- Bottom of a vibratory bowl that twists about its axis by about 0.1° at 100 Hz. It must send brass inserts, 6 x 8 mm, out to the wall.
- Heights are from the drive frame's top face.
- Wall: rolled sheet, 197 mm inside diameter, welded to the floor's edge.
- Centre: a 20 mm post with a 30 mm shoulder at 17.5 mm; the floor lies on the shoulder.
- A spiral track 8 mm wide starts against the wall, on a level surface at 6 mm.
- The top is later primed and lined with 1 mm of polyurethane.
- Load: 20 N of inserts.
- 100 a year; no tool above €1,500.

Twist moves an insert in proportion to its radius, so near the axis it hardly moves. The floor therefore has to slope. It falls 13 mm between radii of 18 and 86 mm, close to 11°.

Outside the cone a level ring runs to 98.4 mm radius. At 12.4 mm wide it takes the 8 mm track with room to spare. A small flat round the centre lies on the post's shoulder.

The shape is fully round, so I spin it from 1.5 mm 304 over a turned former, which suits the tool limit; a pressing would need a die pair. 304 welds to the wall and post without filler trouble.

The centre hole is 20.5 mm, 0.25 mm clear of the post all round. The rim leaves 0.1 mm to the wall and is trimmed to suit each rolled ring.

The part in build123d (millimetres):

```python
"""Bowl floor. Z = 0 is the top of the level ring, 6 mm above the drive frame's top face."""

from build123d import *

SHEET, WELD_GAP = 1.5, 0.25
BOWL_R = 100
FLOOR_FLAT = 18
FLOOR_CONE = 86
FLOOR_RISE = 13
FLOOR_R = BOWL_R - SHEET - 0.1
HUB_D = 20
FLOOR_PROFILE = [(HUB_D / 2 + WELD_GAP, FLOOR_RISE), (FLOOR_FLAT, FLOOR_RISE), (FLOOR_CONE, 0), (FLOOR_R, 0)]

with BuildPart() as floor:
    with BuildSketch(Plane.XZ):
        Polygon(*[(r, z - SHEET) for r, z in FLOOR_PROFILE], *reversed(FLOOR_PROFILE), align=None)
    revolve(axis=Axis.Z)

result = floor.part
```
